Over the battery bay of a survey boat the deck is a removable cover, so nothing ties the tops of the hull's sides; one of these parts on each side must carry the sea's push, 6 N per mm, to the bulkheads 1,050 mm apart. The ASA side is 9.5 mm thick, with a bonded strap of 70 x 8.5 mm just above the part. From the boat's centreline its inner face lies about 385 mm out at the fore bulkhead, 364 at mid bay and 331 at the aft one. A battery tray lifts out between the two parts and reaches 220 mm from the centreline. At the fore bulkhead a cable transit with an 80 mm flange, 8 mm thick, sits 315 mm out, its centre 24 mm below the part's underside. Three frames on the side end under the part and are glued to it. Twenty a year.

A deep, flat shelf lying on its side is the stiffest thing that fits above the cables. It is cut from 20 mm ASA sheet and bonded to the side and both bulkheads. Being flat, the same piece turned over serves the other side.

The inner edge runs straight at 228 from the centreline, 8 clear of the tray. That leaves about 136 of depth at mid bay. The push gives 6 x 1,050² / 8 = 827,000 N mm. The shelf alone would see 13 MPa, over the 10 I allow ASA. With 100 mm of the side and the strap working as its outer flange, the section has about 96,000 mm³, and the stress is 8.6 MPa.

Over the last 120 at each end the shelf narrows to 28, where the bending dies away. That also lets it pass outside the transit's flange, by 2 at the flange's face. Ends of 30 would leave only 0.2 there, which is less than cutting and bonding can hold. The hull beside these ends is the place to watch in trials, as the load leaves the shelf there.

The model, in CadQuery:

```python
"""Battery stringer, as it lies to starboard. x runs aft from the boat's bow tip, with the fore bulkhead's face at 5650; y runs out from the centreline, and z up from the part's underside."""

import math
import cadquery as cq

LENGTH = 7700
SHEER = 2370  # joint of hull and deck
HULL_WALL = 9.5
BOND = 0.12
HULL_LINES = [
    (560, 66, 1553, 2393, 0.80, 0.09),
    (1000, 133, 1551, 2538, 0.70, 0.16),
    (1500, 203, 1550, 2634, 0.63, 0.25),
    (2500, 315, 1551, 2724, 0.58, 0.38),
    (3730, 392, 1564, 2782, 0.58, 0.42),
    (5000, 410, 1642, 2792, 0.66, 0.34),
    (6000, 385, 1735, 2754, 0.74, 0.26),
    (7000, 320, 1840, 2606, 0.80, 0.20),
    (7760, 249, 1920, 2421, 0.82, 0.18),
]
HULL_FLARE = 2.5
DECK_SHAPE = (0.72, 0.30, 9)  # flatness of the crown, height of the shoulder, tumblehome
BULKHEAD, TRANSOM = 20, 20
BOW_BULKHEAD, KEEL_BULKHEAD, ENGINE_BULKHEAD, AFT_BULKHEAD, STEERING_BULKHEAD = 1960, 3110, 4402, 5630, 6700
LAP = 35
LAP_BAYS = {"bow": (740, BOW_BULKHEAD), "tank": (BOW_BULKHEAD + BULKHEAD, KEEL_BULKHEAD), "keel": (KEEL_BULKHEAD + BULKHEAD, ENGINE_BULKHEAD), "engine": (ENGINE_BULKHEAD + BULKHEAD, AFT_BULKHEAD),
            "battery": (AFT_BULKHEAD + BULKHEAD, STEERING_BULKHEAD), "steering": (STEERING_BULKHEAD + BULKHEAD, LENGTH - TRANSOM)}
FRAME_SHEET = 20
STRINGERS, STRINGER_END, STRINGER_Z = {"battery": (120, 228, 228), "steering": (170, 230, 185)}, 28, SHEER - LAP - 1 - FRAME_SHEET  # ends of 28 pass outside the cable transit's flange


def fair(rows):
    """The batten through rows of (x, sizes ...): a function that gives the sizes at any x."""
    xs, n = [r[0] for r in rows], len(rows)
    steps = [b - a for a, b in zip(xs, xs[1:])]
    columns = []
    for ys in list(zip(*rows))[1:]:
        pivot, load, bend = [1.0] * n, [0.0] * n, [0.0] * n
        for i in range(1, n - 1):
            share = steps[i - 1] / pivot[i - 1] if i > 1 else 0
            pivot[i] = 2 * (steps[i - 1] + steps[i]) - share * steps[i - 1]
            load[i] = 6 * ((ys[i + 1] - ys[i]) / steps[i] - (ys[i] - ys[i - 1]) / steps[i - 1]) - share * load[i - 1]
        for i in range(n - 2, 0, -1):
            bend[i] = (load[i] - steps[i] * bend[i + 1]) / pivot[i]
        columns.append((ys, bend))

    def sizes(x):
        i = min(max(sum(station <= x for station in xs) - 1, 0), n - 2)
        b = (x - xs[i]) / steps[i]
        a = 1 - b
        return [a * ys[i] + b * ys[i + 1] + ((a**3 - a) * m[i] + (b**3 - b) * m[i + 1]) * steps[i] ** 2 / 6 for ys, m in columns]

    return sizes


def root(error, low, high):
    """Where error changes its sign between low and high."""
    rising = error(high) > error(low)
    for _ in range(40):
        middle = (low + high) / 2
        low, high = (low, middle) if (error(middle) > 0) == rising else (middle, high)
    return (low + high) / 2


def quarter_poles(x, half, joint, apex, flat, full, lean):
    """The Bezier poles of a starboard quarter section, from the centre line at height apex to the joint, half out."""
    rise = joint - apex
    shoulder = half - math.tan(math.radians(lean)) * (1 - full) * min(abs(rise), 4 * half)
    return [(x, 0, apex), (x, flat * half, apex), (x, shoulder, apex + full * rise), (x, half, joint)]


def quarter(x, t, *sizes):
    """The point of that section at t, from 0 to 1."""
    weights = ((1 - t) ** 3, 3 * t * (1 - t) ** 2, 3 * t * t * (1 - t), t**3)
    return cq.Vector(*(sum(w * c for w, c in zip(weights, column)) for column in zip(*quarter_poles(x, *sizes))))


def outward(surface, x, t):
    """The outer normal of a skin."""
    normal = (surface(x + 0.01, t) - surface(x - 0.01, t)).cross(surface(x, t + 1e-4) - surface(x, t - 1e-4)).normalized()
    normal = cq.Vector(normal.x, normal.y if t else 0, normal.z).normalized()
    return normal if surface(x, 0).z > surface(x, 1).z else normal * -1


def beneath(surface, x, t, depth):
    """The point of station x that lies depth under a skin, square to it."""
    station = x
    for _ in range(12 if depth else 1):
        point = surface(station, t) - outward(surface, station, t) * depth
        if abs(point.x - x) < 1e-4:
            break
        station = max(station + x - point.x, 0.02)
    return cq.Vector(x, point.y if t else 0, point.z)


hull_lines = fair(HULL_LINES)


def hull_skin(x, t):
    half, keel, _, flat, full = hull_lines(x)
    return quarter(x, t, half, SHEER, keel, flat, full, HULL_FLARE)


def deck_skin(x, t):
    half, _, crown, _, _ = hull_lines(x)
    return quarter(x, t, half, SHEER, crown, *DECK_SHAPE)


def half_width(x, z, depth, surface=None):
    """How far out the room reaches at that place."""
    surface = surface or (hull_skin if z <= SHEER else deck_skin)
    return beneath(surface, x, root(lambda t: beneath(surface, x, t, depth).z - z, 0, 1.05), depth).y


bay = "battery"

x0, x1, (taper, fore, aft) = LAP_BAYS[bay][0] + BOND, LAP_BAYS[bay][1] - BOND, STRINGERS[bay]
side = [(x, half_width(x, STRINGER_Z, HULL_WALL + BOND / 2)) for x in (x0 + (x1 - x0) * k / 12 for k in range(13))]
shelf = (
    cq.Workplane("XY")
    .spline(side)
    .lineTo(side[-1][0], side[-1][1] - STRINGER_END)
    .lineTo(x1 - taper, aft)
    .lineTo(x0 + taper, fore)
    .lineTo(side[0][0], side[0][1] - STRINGER_END)
    .close()
    .extrude(FRAME_SHEET)
)

result = shelf
```
